An air cylinder's piston, 31.7 mm across, must not rub on its hard anodised 32 mm bore, so a ring beside it has to touch first. It sits round a 29 mm magnet in a space 3 mm long between two flat metal faces, and slides at up to 500 mm/s over a 20 mm stroke, greased once for life, between 5 and 40 °C. Guide rods outside the cylinder and the piston rod's own bush carry the side loads; 1,000 rings are needed a year.

With one greasing for life, the ring must slide almost dry, and its load is light. PTFE suits both.

It measures 31.9 mm outside, so it reaches the bore before the 31.7 mm piston does. The 29.06 mm hole slips over the magnet without squeezing it. At 2.8 mm thick it stays free in its 3 mm space and is never clamped.

PTFE grows far more than aluminium when warm: 20 degrees add about 0.2 mm to its 96 mm circumference. A closed ring would lose about half of its play in the bore, so a 1.5 mm slit takes up the growth. One outer edge has a 0.3 mm chamfer.

The ring is turned and parted from tube in one chucking, then slit. At this number a mould would not pay.

The part in CadQuery (millimetres):

```python
"""Wear ring."""

import cadquery as cq

BORE = 32
PILOT_PLAY = 0.06  # the hole's, over the magnet's diameter
EDGE = 0.3
MAGNET_D = 29
WEAR_RING_PLAY, WEAR_RING_T = 0.1, 2.8
WEAR_RING_GAP = 1.5  # takes up the ring's growth when warm

ring = (
    cq.Workplane("XY")
    .circle((BORE - WEAR_RING_PLAY) / 2)
    .extrude(WEAR_RING_T)
    .faces(">Z")
    .edges()
    .chamfer(EDGE)
    .faces(">Z")
    .workplane()
    .hole(MAGNET_D + PILOT_PLAY)
    .cut(cq.Workplane("XY").box(BORE, WEAR_RING_GAP, WEAR_RING_T, centered=(False, True, False)))
)

result = ring
```
